- A small loudspeaker sits behind the front wall of a robotic mower's sensor housing. This part presses it against its foam gasket, for good.
- Datum: midway between two screw posts, on their flat tops. The posts are 15 mm apart sideways and take 2.9 mm screws from above.
- Loudspeaker: rim 28 mm across, magnet 16 mm across standing 2.5 mm out of its back. The back of the rim is centred 24.7 mm above and 18.6 mm ahead of the datum.
- It leans with the wall: its top is tipped forward by 13.3° from upright.
- Gasket push with the rim in place: about 10 N, square to the wall.
- Free height above the posts: 40 mm.
- Dry inside, with some condensation. One per mower, 60,000 a year.

A steady push for years would make a plastic arm creep and let the gasket go slack, so this is sheet steel, 1.2 mm, galvanised against condensation.

It has one bend. The foot lies on the posts and the upright leans with the wall, so the angle between them is 90 + 13.3 = 103.3° and the rim is pressed evenly all round.

The upright is 26 mm wide. With 10 N acting 25 mm above the bend, the stress is 10 × 25 / 6.2 = 40 MPa and the rim gives way by about 0.15 mm, the foot's bending included, which the foam takes up.

A 16.4 mm hole takes the magnet with 0.2 mm a side. It centres the loudspeaker on its gasket without glue. The upright ends 13 mm above the hole's centre. Two 3.2 mm holes in the foot take the screws. Blanking, piercing and the bend are all press work.

The part in build123d (millimetres):

```python
"""Speaker bracket. It leans with the head's front, takes the loudspeaker's magnet and presses its rim on the gasket.

The head is the sensor housing. x runs across the mower, y rearward and z up; the brief's datum lies at (-69.6, 110, 199).
"""

from math import copysign, radians, sin, tan
from build123d import *

HEAD_T = 3.5
DRAFT = 1
CLEAR = {2.9: 3.2, 3: 3.4, 3.5: 3.9, 4: 4.5, 4.2: 4.6}
SHEET = 1.2
WELL_Z = 186
THIN_FOAM_T = 1.35
HEAD_FOOT = [(100, 92, 12), (121, 156, 90), (113, 483, 42), (83, 538, 18)]
HEAD_TOP, HEAD_TOP_Z = [(97, 74.5, 12), (122.6, 150, 90), (114.5, 484, 42), (84, 539.5, 18)], 260
EYE_Z = 225
BRACKET_Z = 199
SPEAKER = (-69.6, -3.3)
SPEAKER_D = (16, 23, 28)
SPEAKER_SCREWS = [(SPEAKER[0] + x, 110) for x in (-7.5, 7.5)]


def both(half):
    """A whole outline from the corners (x, y, radius) of its +x half, nose first."""
    return [*half, *[(-x, y, r) for x, y, r in reversed(half)]]


def contour(corners, z=0, inset=0, rise=0):
    """A closed wire through anticlockwise corners (x, y, radius), moved in by inset, in the plane z + rise * y."""
    count, moved, edges = len(corners), [], []
    for k, (x, y, r) in enumerate(corners):
        here = Vector(x, y)
        a, b = (here - Vector(*corners[k - 1][:2])).normalized(), (Vector(*corners[(k + 1) % count][:2]) - here).normalized()
        p = here + Vector(-a.Y - b.Y, a.X + b.X) * (inset / (1 + a.dot(b)))
        moved.append((Vector(p.X, p.Y, z + rise * p.Y), r and max(r - copysign(1, a.cross(b).Z) * inset, 0.3)))
    bends = []
    for k, (p, r) in enumerate(moved):
        a, b = (moved[k - 1][0] - p).normalized(), (moved[(k + 1) % count][0] - p).normalized()
        half = radians(a.get_angle(b)) / 2
        bends.append((p + a * (r / tan(half)), p + (a + b).normalized() * (r / sin(half) - r), p + b * (r / tan(half))) if r else (p,))
    for k, bend in enumerate(bends):
        if len(bend) > 1:
            edges.append(Edge.make_three_point_arc(*bend))
        edges.append(Edge.make_line(bend[-1], bends[(k + 1) % count][0]))
    return Wire(edges)


def skin(*wires, creased=False):
    """A solid through sections: smooth, or ruled from one to the next."""
    return Solid.make_loft(wires, ruled=creased or len(wires) == 2)


def prism(corners, z0, z1, inset=0, draft=DRAFT):
    """An outline that is true at z0 and narrows by the draft toward z1."""
    return skin(contour(corners, z0, inset), contour(corners, z1, inset + abs(z1 - z0) * tan(radians(draft))))


def peg(x, y, d, z0, z1, draft=DRAFT):
    """A round boss or hole, d across at z0, that narrows by the draft toward z1."""
    high, base = abs(z1 - z0), Plane((x, y, z0), x_dir=(1, 0, 0), z_dir=(0, 0, z1 - z0))
    return Solid.make_cone(d / 2, d / 2 - high * tan(radians(draft)), high, base) if draft else Solid.make_cylinder(d / 2, high, base)


def rod(x, y, d, z0, z1):
    return peg(x, y, d, z0, z1, 0)


def crosswise(corners, x0, x1):
    """A side view of corners (y, z, radius), run across from x0 to x1."""
    return Plane.YZ * prism(corners, x0, x1, draft=0)


def head_outline(z, front=0):
    """The head's outline at a height; its walls lean out toward the top."""
    share = (z - WELL_Z) / (HEAD_TOP_Z - WELL_Z)
    (x, y, r), *rest = [tuple(a + (b - a) * share for a, b in zip(p, q)) for p, q in zip(HEAD_FOOT, HEAD_TOP)]
    return both([(x, y + front, r), *rest])


def face_y(z):
    """Where the head's front lies at a height."""
    return head_outline(z)[0][1]


FACE = Plane((0, face_y(EYE_Z), EYE_Z), x_dir=(1, 0, 0), z_dir=(0, WELL_Z - HEAD_TOP_Z, HEAD_TOP[0][1] - HEAD_FOOT[0][1]))  # z points out of the head's front
BEHIND_FACE = 1.25 * HEAD_T * -FACE.z_dir.Y  # the head's front wall
SPEAKER_AT = Location(FACE) * Pos(*SPEAKER, -BEHIND_FACE)  # on the inside of the head's front
BRACKET_BEND = 1.2
SPEAKER_RIM = 2.5
CLAMP_W, CLAMP_TOP, CLAMP_END = 26, 13, 116  # the loudspeaker's bracket: its width, its height over the loudspeaker's axis, the end of its foot
CLAMP_AT = SPEAKER_AT * Pos(0, 0, -THIN_FOAM_T - SPEAKER_RIM)

top, way, back = (CLAMP_AT * Pos(0, CLAMP_TOP)).position, FACE.y_dir, FACE.z_dir * -SHEET
heel, inner = [p - way * ((p.Z - z) / way.Z) for p, z in ((top, BRACKET_Z), (top + back, BRACKET_Z + SHEET))]
side = [(top.Y, top.Z, 0), (heel.Y, heel.Z, BRACKET_BEND + SHEET), (CLAMP_END, BRACKET_Z, 0), (CLAMP_END, BRACKET_Z + SHEET, 0), (inner.Y, inner.Z, BRACKET_BEND), (top.Y + back.Y, top.Z + back.Z, 0)]
with BuildPart() as bracket:
    add(crosswise(side, SPEAKER[0] - CLAMP_W / 2, SPEAKER[0] + CLAMP_W / 2))
    add([CLAMP_AT * rod(0, 0, SPEAKER_D[0] + 0.4, 1, -3), *[rod(x, y, CLEAR[2.9], BRACKET_Z - 1, BRACKET_Z + 3) for x, y in SPEAKER_SCREWS]], mode=Mode.SUBTRACT)

result = bracket.part
```
